Coils wound straight onto a motor's iron would be cut by the sheet edges at the stack's ends. A piece is wanted for each end. Heights in mm from the stack's end face, radii from the axis.
- Twelve teeth, 30° apart, 5.4 wide, out to radius 32.
- Film 0.25 thick stands 3 high along both sides of every tooth.
- Each tooth gets 82 turns of 0.5 wire between radius 22 and 32, piling up 8.1 high at the inside and 10.4 at the outside.
- Holes 3.4 across behind every tooth at radius 35.5. Rods use every third one; the others are free.
- A circuit board, 66.5 outside and 43 bore, rests at height 11.5.
- Rotor space: radius 20. Housing: radius 38.25.
- Winding up to 135 °C; flame-retardant.
- 2,000 a year.

Twelve loose caps would have to be placed one by one, so I join them into a star that goes on in one move. Glass-filled PBT is stiff enough for wire tension, insulates, and moulds in thin walls. It must be a flame-retardant V-0 grade, since the plain one burns.

Each tooth gets a saddle with a round back of 2.95 mm radius, which is half the tooth plus the film, so the back takes up the line of the film's outer face. Just above the film the drafted flank lies 0.3 mm further in, and it meets the round 1.35 mm higher; the wire bridges that gap. Saddles are hollow with a 1 mm wall, open toward the stack, so they cool evenly. At the inside an 8.5 mm cheek holds the turns. At the outside a continuous ring wall 11.5 mm high does the same, ties the saddles together and carries the circuit board.

Four ears, 90° apart, carry 3.3 mm pegs that drop into free holes and stop the star from turning. Draft of 1° and a parting line at the stack's face suit a plain two-plate mould.

The part in CadQuery (millimetres):

```python
"""Tooth insulator."""

import math
import cadquery as cq

LEAD_IN = 0.5
STATOR_D = 78
TIE_CIRCLE = 71
TEETH = 12
TOOTH_W = 5.4
LINER_T = 0.25
CUFF = 3
SADDLE_T, SADDLE_FROM, SADDLE_TO, CHEEK_T, CHEEK_H, DRAFT = 1, 22.1, 32.5, 1.2, 8.5, 1
WALL_H, EAR_W, EAR_T, PEG_D, PEG_L = 11.5, 4.4, 1.5, 3.3, 2.5  # the insulator's outer wall, and the pegs that locate it in the yoke
SADDLE_R = TOOTH_W / 2 + LINER_T


def around(body, count):
    """Copies of a body, evenly turned about the Z axis."""
    return (
        cq.Workplane("XY")
        .polarArray(0, 0, 360, count)
        .eachpoint(lambda place: body.val().moved(place))
    )


def arch(inset, x):
    """Across a saddle: drafted flanks between the liners' cuffs, and a round back for the turns."""
    foot = TOOTH_W / 2 - inset
    radius = SADDLE_R - inset
    draft = math.radians(DRAFT)
    # where the drafted flank runs into the round back
    reach = (foot - CUFF * math.tan(draft)) * math.cos(draft)
    rise = math.sqrt(radius**2 - reach**2)
    y = reach * math.cos(draft) - rise * math.sin(draft)
    z = CUFF + reach * math.sin(draft) + rise * math.cos(draft)
    return (
        cq.Workplane("YZ")
        .workplane(offset=x)
        .moveTo(-foot, 0)
        .lineTo(foot, 0)
        .lineTo(y, z)
        .threePointArc((0, CUFF + radius), (-y, z))
        .close()
    )


def saddle_hollows():
    """The rooms under the insulator's saddles."""
    hollow = (
        cq.Workplane("XY")
        .center((SADDLE_FROM + SADDLE_TO) / 2, 0)
        .rect(SADDLE_TO - SADDLE_FROM - 0.4, TOOTH_W)
        .extrude(CHEEK_H, taper=DRAFT)
        .intersect(arch(SADDLE_T, 0).extrude(STATOR_D))
    )
    return around(hollow, TEETH)


def insulator_outside():
    lean, ear = WALL_H * math.tan(math.radians(DRAFT)), (TIE_CIRCLE + EAR_W) / 2
    saddle = (
        cq.Workplane("XY")  # cheek and wall keep the turns on the tooth
        .center(SADDLE_FROM - CHEEK_T / 2, 0)
        .rect(CHEEK_T, TOOTH_W - 0.6)
        .extrude(CHEEK_H, taper=DRAFT)
        .union(arch(0, SADDLE_FROM - CHEEK_T / 2).extrude(SADDLE_TO - SADDLE_FROM + CHEEK_T))
    )
    peg = (
        cq.Workplane("XY")
        .center(TIE_CIRCLE / 2, 0)
        .circle(PEG_D / 2)
        .extrude(-PEG_L)
        .faces("<Z")
        .edges()
        .chamfer(LEAD_IN)
    )
    ear_length = ear - SADDLE_TO - 0.2
    lug = (
        cq.Workplane("XY")
        .box(ear_length, EAR_W, EAR_T, centered=(False, True, False))
        .translate((ear - ear_length, 0, 0))
    )
    return (
        cq.Workplane("XZ")
        .polyline([
            (SADDLE_TO, 0),
            (SADDLE_TO + CHEEK_T, 0),
            (SADDLE_TO + CHEEK_T - lean, WALL_H),
            (SADDLE_TO + lean, WALL_H),
        ])
        .close()
        .revolve(360, (0, 0, 0), (0, 1, 0))
        .union(around(saddle, TEETH))
        .union(around(lug, 4))
        .union(around(peg, 4))
    )


def make_tooth_insulator():
    """One star for each end of the stack."""
    return insulator_outside().cut(saddle_hollows())


result = make_tooth_insulator()
```
